This part turns on a mitre saw's base, carries the work at the cut and holds the whole sawing head at its back. Datum: the mitre axis at table-top height, x forward along the cut, toward the user; left and right are the user's.

- Rests on a steel ring, radius 106 to 117, top 20.2 below. Turns in a well of radius 138, floor 46 below.
- An M10 bolt with a 14 mm shoulder comes up the axis and seats 35 below.
- The tilting arm bears on a flat upright face, radius 44, at x = −192, centred at table-top height. It needs an M10 pivot there and an M10 stud at radius 28, 22.5° left of vertical.
- Blade: x = −14 to 333, 10.6 deep, upright to 45° left. A 414 × 42 × 2.8 insert, starting at x = −40, lies round it, 0.2 below the top.
- An M8 lock rod runs along the centreline, 25 below.
- A detent lever 2.66 thick, 24 to the right, drops into notches at radius 160; repeat within 0.1 per 100. It turns on a 5 mm pin at x = 270, 26.5 below. The notched rim, radius 157 to 163, rises to 40 below.
- An M8 support screw under the arm, at x = 354 and 18 to the left, props it on the bench, 85 below.
- An M4 screw holds a pointer on the arm's left flank, at x = 140, 28 below.
- 200 N anywhere on top; 63 Nm at the upright face.
- 20,000 a year.

So many seats in one stiff piece, at 20,000 a year, call for a die casting in A380, with a slide for the boss at the back.

The body is a ribbed disc of radius 135 with 3.5 mm side walls and a 4.5 mm top. An arm 68 mm wide runs out to x = 405 to carry the insert and the lock rod's nut. Below the slot a trough 17 mm deep leaves 6.4 mm under the teeth, and two holes let chips fall out.

The track is a narrow ring, radius 109.5 to 114, inside the steel ring's width, so little has to be milled. Track, upright face, both pivot threads and detent guide are cut in one set-up, which ties the mitre and bevel axes together. The guide is 2.75 mm wide: 0.09 mm of play at radius 160 is 0.06 per 100.

The rear boss is cored from behind between a hub, a stud boss and ribs, so it has thread depth without thick metal. Running faces carry 0.4 mm of stock.

CAD program (FreeCAD, mm):

```python
"""Turntable. The origin lies on the mitre axis, 85 below the table top; x points to the user, y to the user's right."""

import FreeCAD as App
import Part
from FreeCAD import Vector
from math import atan2, cos, degrees, radians, sin, tan

BEVEL_MAX = 45
WALL = 3.5
STOCK = 0.4
TOP = 85
DECK = 39
DISC_R = 135
DRUM_TOP = 64
RING_T = 0.76
NOTCH_R = 160
NOTCH_TOP = 45
ARCH_R = 92
SKIRT, ARM_END, ARM_W = 40, 405, 34
KERF_X, KERF_W, INSERT_T, TROUGH = (-40, 374), 21, 3, 68
INSERT_SCREWS = [(x, s * 16.5) for x in (-28, 95, 230, 364) for s in (-1, 1)]
DUST_HOLES, DUST_D = [(x, -7) for x in (195, 330)], 7  # chips fall out of the trough
PIVOT_Z = 50
LOCK_Z = 60
LOCK_NUT_X = 393.5
STRAP_X, STRAP_Y, STRAP_Z = 124.5, 9, LOCK_Z - 4.2  # guide of the lock rod
LEVER_Y = 24
LEVER_PIVOT = (270, 58.5)
LEVER_TOP = 64
LEVER_SPRING = 215
LEVER_SWING = 3
GUIDE_W = 2.75
GUIDE_TOP = 57.5
ARM_ROOF = 78
PROP_AT = (354, -18)
POINTER_L = 16
BEVEL_X = -192
BEVEL_R = 44
STUD_R = 28
STUD_Y, STUD_Z = -STUD_R * sin(radians(BEVEL_MAX / 2)), TOP + STUD_R * cos(radians(BEVEL_MAX / 2))
PIN_SPRING = 16
X, Y, Z = Vector(1, 0, 0), Vector(0, 1, 0), Vector(0, 0, 1)
PITCH = {3: 0.5, 4: 0.7, 8: 1.25, 10: 1.5}


def polar(r, angle):
    return r * cos(radians(angle)), r * sin(radians(angle))


def frustum(a, b, height, ga, gb):
    """A centred block, 2a by 2b at z = 0, narrowing by ga and gb on each side."""
    wedge = Part.makeWedge(-a, 0, -b, gb - b, ga - a, a, height, b, b - gb, a - ga)
    return wedge.rotated(Vector(), X, 90)


def block(x0, x1, y0, y1, z0, z1, draft=1, r=0):
    """A block from z0 to z1, narrowing toward z1; r rounds its upright edges."""
    height = abs(z1 - z0)
    g = height * tan(radians(abs(draft)))
    if draft < 0:  # drawn from its wide end
        return block(x0 - g, x1 + g, y0 - g, y1 + g, z1, z0, -draft, r + g if r else 0)
    a, b = (x1 - x0) / 2, (y1 - y0) / 2
    if r:
        parts = [frustum(a - r, b, height, 0, g)]
        for i, (x, y) in enumerate([(a - r, b - r), (r - a, b - r), (r - a, r - b), (a - r, r - b)]):
            corner = Part.makeCone(r, r - g, height, Vector(), Z, 90)
            parts.append(corner.rotated(Vector(), Z, 90 * i).translated(Vector(x, y, 0)))
        solid = frustum(a, b - r, height, g, 0).multiFuse(parts).removeSplitter()
    else:
        solid = frustum(a, b, height, g, g)
    if z1 < z0:
        solid = solid.rotated(Vector(), X, 180)
    return solid.translated(Vector((x0 + x1) / 2, (y0 + y1) / 2, z0))


def peg(r, z0, z1, draft=1, at=(0, 0), turn=0):
    """A round boss from z0 to z1, narrowing toward z1; turn moves its seam around."""
    height = abs(z1 - z0)
    foot = Vector(at[0], at[1], z0)
    cone = Part.makeCone(
        r, r - height * tan(radians(draft)), height, foot, Vector(0, 0, 1 if z1 > z0 else -1))
    return cone.rotated(foot, Z, turn) if turn else cone


def drill(at, way, d, depth):
    return Part.makeCylinder(d / 2, depth, Vector(*at), Vector(*way))


def across(points):
    """The outline (x, z) right through the piece, to trim it with."""
    corners = [Vector(x, -200, z) for x, z in points]
    return Part.Face(Part.makePolygon(corners + corners[:1])).extrude(Vector(0, 400, 0))


BOSS_SOLE = 49
TABLE_SOLE = [(-250, BOSS_SOLE), (-176, BOSS_SOLE), (-174.5, SKIRT), (136, SKIRT), (150, 46.5), (450, 56.5)]
POINTER_AT = (140, -ARM_W, DECK + 2 + POINTER_L)
BEVEL_CAST, FACED_X, TRACK_R = BEVEL_X - STOCK, -110, (109.5, 114)  # the top is milled in front of FACED_X
# at, way, diameter, depth, tapped
TABLE_HOLES = [
    ((BEVEL_CAST, 0, TOP), X, 10, 18, True),
    ((BEVEL_CAST, STUD_Y, STUD_Z), X, 10, 20, True),
    ((0, 0, PIVOT_Z - STOCK), Z, 10, 15.4, True),
    *[((x, y, TOP - INSERT_T), (0, 0, -1), 3, 9, True) for x, y in INSERT_SCREWS],
    ((ARM_END + 1, 0, LOCK_Z), (-1, 0, 0), 8.4, 18, False),
    ((*PROP_AT, SKIRT), Z, 8, 29, True),
    *[((STRAP_X, s * STRAP_Y, STRAP_Z), Z, 4, 8, True) for s in (-1, 1)],
    ((LEVER_PIVOT[0], ARM_W + 1, LEVER_PIVOT[1]), (0, -1, 0), 5, 21, False),
    ((POINTER_AT[0], -ARM_W - 1, POINTER_AT[2]), Y, 4, 11, True),
]


def bevel_section(r):
    """A round back on upright flanks."""
    y, z = r * cos(radians(2)), TOP + r * sin(radians(2))
    a = Vector(-250, -r - 1.9, SKIRT - 10)
    b = Vector(-250, r + 1.9, SKIRT - 10)
    c = Vector(-250, y, z)
    d = Vector(-250, -y, z)
    outline = Part.Wire([
        Part.LineSegment(a, b).toShape(),
        Part.LineSegment(b, c).toShape(),
        Part.Arc(c, Vector(-250, 0, TOP + r), d).toShape(),
        Part.LineSegment(d, a).toShape(),
    ])
    return Part.Face(outline).extrude(Vector(200, 0, 0))


def flank(r, z):
    """Half the width of the bevel section at the height z of its flanks."""
    t = (z - SKIRT + 10) / (TOP + r * sin(radians(2)) - SKIRT + 10)
    return (r + 1.9) * (1 - t) + r * cos(radians(2)) * t


def bevel_room(r, end):
    """Three cells between the ribs, drawn in (y, z) and going along x."""
    sole, rib = BOSS_SOLE + WALL, TOP - 1.5
    upper = peg(r, BEVEL_CAST, end, 1.5, (0, TOP)).common(
        block(-60, 60, TOP + 1.5, 200, BEVEL_CAST, end, 1.5))
    lean = degrees(atan2(flank(r, sole) - flank(r, rib), rib - sole))
    inside = (
        block(-100, 0, -100, 100, BEVEL_CAST, end, 1.5)
        .rotated(Vector(), Z, lean)
        .translated(Vector(flank(r, sole), sole, 0))
    )
    lower = block(1.5, 60, sole, rib, BEVEL_CAST, end, 1.5).common(inside)
    return upper.multiFuse([lower, lower.mirror(Vector(), X)])


def bevel_pockets():
    """The bevel boss is cored from behind, between a hub, a stud boss and ribs."""
    end = BEVEL_X + 21

    def stud(r0, r1, width):
        return (
            block(r0, r1, -width / 2, width / 2, BEVEL_CAST, end, -1.5)
            .rotated(Vector(), Z, 90 + BEVEL_MAX / 2)
            .translated(Vector(0, TOP, 0))
        )

    wide = bevel_room(BEVEL_R - WALL, BEVEL_X + 12)
    deep = bevel_room(BEVEL_R - 5 - WALL, end).cut(stud(STUD_R, 50, 11))
    pockets = (
        wide.fuse(deep)
        .cut(stud(0, STUD_R, 4))
        .cut(peg(9, BEVEL_CAST, end, -1.5, (0, TOP)))
        .cut(peg(8, BEVEL_CAST, end, -1.5, (STUD_Y, STUD_Z), BEVEL_MAX / 2 - 90))
    )
    return pockets.rotated(Vector(), Vector(1, 1, 1), 120)  # x, y, z become y, z, x


def table_body(w):
    """The outside of the turntable, or with a wall w the room under it."""
    front = [(BEVEL_X + 25 * bool(w), SKIRT - w), (-112 - w, SKIRT - w), (-121 - w, 130), (BEVEL_X + 26 * bool(w), 130)]
    return (
        peg(DISC_R - w, SKIRT - w, TOP - w - 1 if w else TOP + STOCK, 2.5)
        .fuse(block(0, ARM_END - w, -ARM_W + w, ARM_W - w, SKIRT - w, ARM_ROOF if w else TOP + STOCK, 1))
        .fuse(bevel_section(BEVEL_R - 5 - w).common(across(front)))
    )


def make_turntable():
    table = table_body(0)
    table = table.fuse(bevel_section(BEVEL_R).common(
        across([(BEVEL_X, BOSS_SOLE), (-176, BOSS_SOLE), (-177.5, 130), (BEVEL_X, 130)])))
    table = table.cut(table_body(WALL))
    for a in (-55, -20, 20, 55):  # ribs along the boss
        y = BEVEL_R * 0.85 * sin(radians(a))
        table = table.fuse(block(-178, -132, y - 2, y + 2, TOP + 37 * cos(radians(a)), TOP + 41.5 * cos(radians(a)), 3))

    roof, (x0, x1) = TOP - 3, KERF_X
    track = peg(TRACK_R[1], roof, DRUM_TOP + RING_T, 1.5).cut(peg(TRACK_R[0], roof, DRUM_TOP + RING_T, -1.5))
    table = table.fuse(track)  # runs on the friction ring
    for a in (45, 90, 135, 225, 270, 315):  # ribs
        table = table.fuse(block(20, 112, -1.5, 1.5, roof, TROUGH, 1.5).rotated(Vector(), Z, a))
    table = table.fuse(block(x0 - 4, 135, -KERF_W - 4, KERF_W + 4, roof, ARM_ROOF + 0.2, 3, 10))
    table = table.fuse(block(x0 + 4, x1 - 4, -15.8, 15.8, ARM_ROOF + 1, TROUGH - 2.6, 2, 6))  # trough under the kerf
    table = table.fuse(peg(9, TROUGH - 1, PIVOT_Z, 1.5))
    for at in INSERT_SCREWS:
        table = table.fuse(peg(3.6, ARM_ROOF + 1, 71, 2, at, 90 if at[1] > 0 else -90))
    table = table.fuse(peg(7.5, ARM_ROOF + 1, SKIRT, 1, PROP_AT))
    # cage of the lock nut
    table = table.fuse(block(LOCK_NUT_X - 3.3, ARM_END - 1.5, -9.5, 9.5, ARM_ROOF + 1, 53, 0.6))
    table = table.cut(block(LOCK_NUT_X - 0.4, LOCK_NUT_X + 6.88, -6.58, 6.58, 52, ARM_ROOF - 1, 0.5))
    # holds the lock rod's tip
    table = table.fuse(block(STRAP_X - 4.2, STRAP_X + 4.2, -STRAP_Y - 4.2, STRAP_Y + 4.2, TROUGH - 1, STRAP_Z, 1, 3))
    table = table.cut(block(STRAP_X - 5, STRAP_X + 5, -4.2, 4.2, STRAP_Z, LOCK_Z + 4.2, 0.6))
    # guides the detent lever's nose
    table = table.fuse(block(NOTCH_R - 3, NOTCH_R + 1.5, 13, ARM_W - 1.5, ARM_ROOF + 1, NOTCH_TOP + 2.2, 0.6))
    for y0, y1 in ((18.6, LEVER_Y - 1.5), (LEVER_Y + 1.5, ARM_W - 1.5)):  # cheeks of the detent lever
        table = table.fuse(block(LEVER_PIVOT[0] - 6, LEVER_PIVOT[0] + 6, y0, y1, ARM_ROOF + 1, 52, 0.5))
    # its stop
    table = table.fuse(block(178, 182, 15, ARM_W - 1.5, ARM_ROOF + 1, LEVER_TOP + 92 * tan(radians(LEVER_SWING)), 1))
    table = table.fuse(block(POINTER_AT[0] - 4.5, POINTER_AT[0] + 4.5, -ARM_W + 1.5, -26, ARM_ROOF + 1, 50, 1))

    table = table.cut(across([*TABLE_SOLE, (450, 20), (-250, 20)]).cut(drill((*PROP_AT, 0), Z, 16, 60)))
    table = table.cut(across([(ARM_END - 12, TOP), (ARM_END + 1, TOP - 7), (ARM_END + 1, TOP + 1), (ARM_END - 12, TOP + 1)]))
    table = table.cut(block(ARM_END - 8, ARM_END + 2, LEVER_Y - 2.2, LEVER_Y + 2.2, SKIRT, 75, 1))
    # seat of the detent spring
    table = table.cut(peg(4.5, ARM_ROOF, LEVER_TOP + PIN_SPRING, 3, (LEVER_SPRING, LEVER_Y)))
    table = table.cut(block(x0 - 0.3, x1 + 0.3, -KERF_W - 0.3, KERF_W + 0.3, TOP - INSERT_T, TOP + 1, -2, 6))
    table = table.cut(block(x0 + 7, x1 - 7, -12.8, 12.8, TOP, TROUGH, 2, 3))
    for at in DUST_HOLES:
        table = table.cut(peg(DUST_D / 2, TROUGH, TROUGH - 3, 2, at))
    # cores the support's boss
    table = table.cut(block(PROP_AT[0] - 4.5, PROP_AT[0] + 4.5, -KERF_W + 0.5, 0, TOP - 1, 71, 2))

    wedge = block(-200, 200, 0, 200, TOP + 1, TOP - 1.5, 10).rotated(Vector(), Z, 33).common(
        block(-200, 200, -200, 0, TOP + 1, TOP - 1.5, 10).rotated(Vector(), Z, 100))
    groove = peg(81, TOP + 1, TOP - 1.5, 10).cut(peg(72, TOP + 1, TOP - 1.5, -10)).common(wedge)
    table = table.cut(groove).cut(groove.mirror(Vector(), Y))
    z = TOP - 1.5
    a, b = Vector(*polar(ARCH_R, 139), z), Vector(*polar(DISC_R + 2, 139), z)
    c, d = Vector(*polar(DISC_R + 2, 221), z), Vector(*polar(ARCH_R, 221), z)
    outline = Part.Wire([
        Part.LineSegment(a, b).toShape(),
        Part.Arc(b, Vector(-DISC_R - 2, 0, z), c).toShape(),
        Part.LineSegment(c, d).toShape(),
        Part.Arc(d, Vector(-ARCH_R, 0, z), a).toShape(),
    ])
    arch = Part.Face(outline).extrude(Vector(0, 0, 2.5))
    arch = arch.cut(block(-200, FACED_X, -41, 41, TOP - 5, TOP + 5, 0))
    table = table.cut(arch)
    table = table.cut(block(FACED_X, 500, -200, 200, TOP, TOP + 1, 0))
    table = table.cut(block(NOTCH_R - 4, NOTCH_R + 3, LEVER_Y - GUIDE_W / 2, LEVER_Y + GUIDE_W / 2, NOTCH_TOP + 2, GUIDE_TOP, 0))
    table = table.cut(bevel_pockets())

    for at, way, d, depth, tapped in TABLE_HOLES:
        table = table.cut(drill(at, way, d, depth))
        if tapped:
            table = table.cut(drill(at, way, d - PITCH[d], depth + 2 * PITCH[d]))
    return table.removeSplitter()


result = make_turntable()
Part.show(result)
```
